Right wing of a toy aircraft that rolls on the ground and does not fly. It also carries one main landing leg.

Datum: x forward, distance out from the aircraft's middle plane, z up from the floor.

- Fuselage slot: x 1 to 15.4, 2.3 mm high about z 19.6. Its mouth is 9.7 mm out and its end 3.5 mm out. It narrows inward by 0.6° a side and grips on crush ribs.
- Leg: two 4 mm pegs, 2.6 mm long, pointing up, 21 mm out at x −6.6 and 1.6. The leg's top seats at z 16.6.
- Load: the leg is pushed in from below with 18 N a peg while the wing sits in the fuselage. A finger can back the wing from above.
- The tip lies no more than 110 mm out.
- The wing is fitted by hand, without tools.
- Yearly need: 100,000.

The worst load is not the aircraft's weight but the child pushing in the leg: 2 × 18 N, 11.3 mm outside the slot's mouth, or 410 N·mm. A root tab that fills the slot is 14.4 × 2.3 mm, with a section modulus of 12.7 mm³. That gives 32 MPa. The leg also sits 10.7 mm behind the tab's middle, and the twist adds about 17 MPa of shear. Together that passes the 40 MPa or so at which ABS yields, so a finger must back the wing from above.

The wing is one ABS moulding, parted round its edge. It tapers from 2.7 mm thick at the root to 1.4 mm at the tip, 100 mm out, thin enough to cool without a core.

The rear leg peg lies behind the trailing edge. A flap 1.4 mm thick extends the wing there and carries its boss. Both bosses are 6.7 mm across and reach down to z 16.6, which gives the pegs their full depth in a thin wing. The tab narrows by 0.6°, as the slot does, so it grips only as it comes home.

CAD program (FreeCAD, mm):

```python
"""Wing right."""

import math
import FreeCAD as App
import Part
from FreeCAD import Vector

DRAFT = 1.0
SLOPE = math.tan(math.radians(DRAFT))
PEG_D = 4
BOSS_D = 6.7
PEG_PLAY = 0.12
CRUSH_W = 0.8
TIGHT = 0.04
UP = Vector(0, 0, 1)
SIDES = (1, -1)
WING_Z, TAB_X0, TAB_X1, TAB_T, TAB_END = 19.6, 1, 15.4, 2.3, 3.6
WING = [(10, -5, 18.5, 1.35), (24, -3.4, 16, 1.2), (60, -6.4, 8.8, 0.95), (100, -9.6, 0.6, 0.7)]  # span, trailing edge, leading edge, half thickness
FLAP = [(0, 10), (-14.5, 10), (-14.5, 14.5), (-9, 24.6), (0, 24.6)]
LEG_Y = 21
LEG_TOP = 16.6
LEG_PEGS = (-6.6, 1.6)
LEG_PEG_L = 2.6


def oblong(u0, u1, v0, v1, r, y):
    """A rectangle with rounded corners, in (x, z) at height y."""
    k = r * (1 - math.sqrt(0.5))
    p = lambda u, v: Vector(u, y, v)
    return Part.Wire([
        Part.LineSegment(p(u0 + r, v0), p(u1 - r, v0)).toShape(),
        Part.Arc(p(u1 - r, v0), p(u1 - k, v0 + k), p(u1, v0 + r)).toShape(),
        Part.LineSegment(p(u1, v0 + r), p(u1, v1 - r)).toShape(),
        Part.Arc(p(u1, v1 - r), p(u1 - k, v1 - k), p(u1 - r, v1)).toShape(),
        Part.LineSegment(p(u1 - r, v1), p(u0 + r, v1)).toShape(),
        Part.Arc(p(u0 + r, v1), p(u0 + k, v1 - k), p(u0, v1 - r)).toShape(),
        Part.LineSegment(p(u0, v1 - r), p(u0, v0 + r)).toShape(),
        Part.Arc(p(u0, v0 + r), p(u0 + k, v0 + k), p(u0 + r, v0)).toShape(),
    ])


def ribbed_pin(d, tight, grip):
    """A core pin on +z, whose three grooves leave the socket's crush ribs."""
    rib = (d - tight) / 2
    groove = Part.makeBox(CRUSH_W, d, grip, Vector(-CRUSH_W / 2, -d, 0)).cut(Part.makeCylinder(rib, grip))
    top = (d + PEG_PLAY) / 2
    core = Part.makeCone(top + grip * math.tan(math.radians(0.7 * DRAFT)), top, grip)
    for turn in (0, 120, 240):
        core = core.cut(groove.rotated(Vector(0, 0, 0), UP, turn))
    mouth = Part.makeCone(rib + 0.3, rib - 0.05, 0.35, Vector(0, 0, -0.1))
    return core.fuse(mouth)


def spline(points, start, end):
    """A smooth cubic edge through points at parameters 0, 1, 2..., with the given derivatives at its ends."""
    last = len(points) - 1
    poles = [points[0], points[0] + start * (1 / 3)]
    ratios = [0, 0]
    for i in range(1, last):
        a, b, c = 3 if i == 1 else 2, 7 if i in (1, last - 1) else 8, 3 if i == last - 1 else 2
        pivot = b - a * ratios[-1]
        poles.append((points[i] * 12 - poles[-1] * a) * (1 / pivot))
        ratios.append(c / pivot)
    poles += [points[-1] - end * (1 / 3), points[-1]]
    for i in range(last, 1, -1):
        poles[i] = poles[i] - poles[i + 1] * ratios[i]
    curve = Part.BSplineCurve()
    curve.buildFromPolesMultsKnots(poles, [4] + [1] * (last - 1) + [4], [float(k) for k in range(last + 1)], False, 3)
    return curve.toShape()


def section(y, rear, front, t, n, slope):
    """The outline across the span: rear to front wide, t high each way; n is 2 for an ellipse and 6 for nearly square."""
    centre, half = Vector((rear + front) / 2, y, WING_Z), (front - rear) / 2
    lean = min(slope * t, 0.6 * half)
    turns = [k * math.pi / 200 for k in range(201)]
    rise = [math.sin(a) ** (2 / n) if 0 < k < 200 else 0 for k, a in enumerate(turns)]
    fine = [Vector(-(half - lean * r) * math.copysign(abs(math.cos(a)) ** (2 / n), math.cos(a)), 0, t * r)
            for a, r in zip(turns, rise)]
    run = [0]
    for a, b in zip(fine, fine[1:]):
        run.append(run[-1] + (b - a).Length)
    points = [fine[0]]
    for k in range(1, 12):
        s = run[-1] * k / 12
        i = max(j for j in range(200) if run[j] <= s)
        points.append(fine[i] + (fine[i + 1] - fine[i]) * ((s - run[i]) / (run[i + 1] - run[i])))
    points.append(fine[-1])
    pace = run[-1] / 12 / math.hypot(lean, t)
    start, end = Vector(lean, 0, t) * pace, Vector(lean, 0, -t) * pace
    return Part.Wire([spline([centre + p * way for p in points], start * way, end * way) for way in SIDES])


def even(rows, count):
    """Rows at even steps, on curves that pass through the given ones and never overshoot them."""
    steps = [math.hypot(b[0] - a[0], max(abs(v - u) for u, v in zip(a[1:], b[1:]))) for a, b in zip(rows, rows[1:])]
    rates = [[(v - u) / h for u, v in zip(a, b)] for a, b, h in zip(rows, rows[1:], steps)]
    slopes = [rates[0], *([2 * p * q / (p + q) if p * q > 0 else 0 for p, q in zip(a, b)] for a, b in zip(rates, rates[1:])), rates[-1]]
    out = []
    for i in range(count):
        s, k = i * sum(steps) / (count - 1), 0
        while k < len(steps) - 1 and s > steps[k]:
            s, k = s - steps[k], k + 1
        t, h = s / steps[k], steps[k]
        out.append([(1 + 2 * t) * (1 - t) ** 2 * a + t * (1 - t) ** 2 * h * p + t * t * (3 - 2 * t) * b + t * t * (t - 1) * h * q
                    for a, b, p, q in zip(rows[k], rows[k + 1], slopes[k], slopes[k + 1])])
    return out


def body(rows, n, count):
    """A smooth solid along the span through rows, widest at mid height, from which it has draft both ways."""
    rows = even(rows, count)
    sections = []
    for a, r, b in zip(rows[:1] + rows[:-1], rows, rows[1:] + rows[-1:]):
        steep = min(math.hypot(1, max(abs(b[1] - a[1]), abs(b[2] - a[2])) / (b[0] - a[0])), 4)
        sections.append(section(*r, n, 1.5 * SLOPE * steep))
    return Part.makeLoft(sections, True, False, False, 8)


def wing_tab():
    """The root tab of the left wing."""
    root = WING[0][0]
    z0, z1 = WING_Z - TAB_T / 2, WING_Z + TAB_T / 2
    inset = (root - TAB_END) * math.tan(math.radians(0.6))
    return Part.makeLoft([
        oblong(TAB_X0, TAB_X1, z0, z1, 0.3, root),
        oblong(TAB_X0 + inset, TAB_X1 - inset, z0 + inset, z1 - inset, 0.3 - inset, TAB_END),
    ], True, True)


def make_wing_left():
    wing = body(WING, 3.6, 10)
    corners = [Vector(x, y, WING_Z - 0.6) for x, y in FLAP]
    flap = Part.Face(Part.makePolygon(corners + corners[:1])).extrude(Vector(0, 0, 1.4))
    wing = wing.fuse(flap).removeSplitter()
    wing = wing.fuse(wing_tab()).removeSplitter()
    for x in LEG_PEGS:
        wing = wing.fuse(Part.makeCylinder(BOSS_D / 2, WING_Z - LEG_TOP - 0.2, Vector(x, LEG_Y, LEG_TOP)))
    wing = wing.removeSplitter()
    pin = ribbed_pin(PEG_D, TIGHT, LEG_PEG_L + 0.1)
    for x in LEG_PEGS:
        wing = wing.cut(pin.translated(Vector(x, LEG_Y, LEG_TOP)))
    return wing.removeSplitter()


shape = make_wing_left()

result = shape.mirror(Vector(0, 0, 0), Vector(0, 1, 0))
Part.show(result)
```
